Put a pinion on the servo motor that rolls a robot's tool. Distances run forward from the collar on the motor's shaft.

The shaft is 19 mm, ends at 32 mm, and has a 6 × 6 × 25 key and an M6 thread in its end. The pinion must drive a gear of module 2 with 48 teeth, whose axis is 80 mm away and whose teeth lie between 19 and 35 mm. On that same axis a second gear, 110 mm across, begins at 43 mm and must not be touched.

When the motor is changed, the pinion comes out with it through a 72 mm hole. Torque peaks at 15 N m, and speed reaches 3,000 rpm. The gears run in grease. The yearly number is 300.

An 80 mm centre distance at module 2 takes 80 teeth, so the pinion has 32. Its tip diameter is 68 mm, which leaves 2 mm all around in the 72 mm hole. It is turned, hobbed and slotted from 16MnCr5, then case-hardened and ground.

The teeth run from 18 to 38 mm. They cover the driven gear on both sides and end 5 mm before the next one. The tooth force is only 15 / 0.032 = 470 N.

Behind the teeth, a 36 mm shank holds most of the key. Its slot is open toward the motor, and 5.7 mm of wall remains above it. The slot ends at 30 mm in a relief groove, which runs on to 34 mm. Without it the slotting tool would stop against solid metal, with no room to run out. The groove is 26 mm across, because the slot's corners lie on a 25.3 mm circle. The 19 mm bore is 35 mm deep, 3 mm more than the shaft, so the hub seats on the collar. A 3 mm web with a 6.6 mm hole closes the front, and an M6 screw through it draws the pinion on.

CAD program (CadQuery, mm):

```python
"""J6 pinion."""

import math
import cadquery as cq

LEAD = 0.5  # lead-in chamfers
CLEAR = {6: 6.6}


def polar(r, degrees):
    return r * math.cos(math.radians(degrees)), r * math.sin(math.radians(degrees))


def hub_depth(bore, key_h, key_sunk):
    """From the axis to the floor of a hub's keyway."""
    return bore / 2 + key_h - key_sunk + 0.3


BACKLASH = 0.12  # of each gear's teeth


def tooth(module, teeth):
    """Radius and half angle of a 20 degree involute tooth, from its root to its tip."""
    r = module * teeth / 2
    base, root, tip = r * math.cos(math.radians(20)), r - 1.25 * module, r + module

    def involute(radius):
        a = math.acos(min(1, base / radius))
        return math.tan(a) - a

    start = max(base, root + 0.3 * module)
    return [(at, math.degrees((math.pi * module / 2 - BACKLASH) / (2 * r) + involute(r) - involute(at))) for at in (root, start, (start + tip) / 2, tip)]


def geared(module, teeth, z0, z1):
    """A toothed disc; one tooth stands on +x."""
    flank, pitch = tooth(module, teeth), 360 / teeth
    profile = cq.Workplane("XY", origin=(0, 0, z0))
    for k in range(teeth):
        left, right = ([polar(r, k * pitch + way * a) for r, a in flank] for way in (-1, 1))
        profile = profile.lineTo(*left[0]) if k else profile.moveTo(*left[0])
        profile = (
            profile.lineTo(*left[1])
            .threePointArc(left[2], left[3])
            .lineTo(*right[3])
            .threePointArc(right[2], right[1])
            .lineTo(*right[0])
        )
    return profile.close().extrude(z1 - z0)


KEY_W, KEY_H, KEY_SUNK = 6, 6, 3.5  # DIN 6885 A
SHAFT_D, SHAFT_L = 19, 40
SHAFT_COLLAR = 8  # z = 0 lies on the motor shaft's collar
SCREW = 6

CASE_REAR = 100
MOTOR_PLATE_T = 18
WRIST_MOTOR_X = CASE_REAR - MOTOR_PLATE_T
WRIST_MODULE, WRIST_TEETH = 2, 32
STACK_W, STACK_X = 16, 109
SHANK_D = 36
LENGTH = STACK_X + STACK_W + 1 - WRIST_MOTOR_X - SHAFT_COLLAR + 2
WIDTH = STACK_W + 2 + 2
SOCKET = SHAFT_L - SHAFT_COLLAR + 3
KEYWAY_END = SHAFT_L - SHAFT_COLLAR - 2
RELIEF_D, RELIEF_W = 26, 4  # groove in which the slotting tool runs out; the keyway's corners lie on a circle of 25.3

shank = cq.Workplane("XY").circle(SHANK_D / 2).extrude(LENGTH - WIDTH).faces("<Z").edges().chamfer(LEAD)

# motor shaft's socket and the screw's clearance hole
r, c = SHAFT_D / 2, CLEAR[SCREW] / 2
bore = (
    cq.Workplane("XZ")
    .polyline([
        (0, 0),
        (r + LEAD, 0),
        (r, LEAD),
        (r, SOCKET),
        (c + LEAD, SOCKET),
        (c, SOCKET + LEAD),
        (c, LENGTH - LEAD),
        (c + LEAD, LENGTH),
        (0, LENGTH),
    ])
    .close()
    .revolve(360, (0, 0, 0), (0, 1, 0))
)

keyway = cq.Workplane("XY").box(hub_depth(SHAFT_D, KEY_H, KEY_SUNK), KEY_W, KEYWAY_END, centered=(False, True, False))
relief = cq.Workplane("XY", origin=(0, 0, KEYWAY_END)).circle(RELIEF_D / 2).extrude(RELIEF_W)

result = (
    geared(WRIST_MODULE, WRIST_TEETH, LENGTH - WIDTH, LENGTH)
    .union(shank)
    .cut(bore)
    .cut(keyway)
    .cut(relief)
)
```
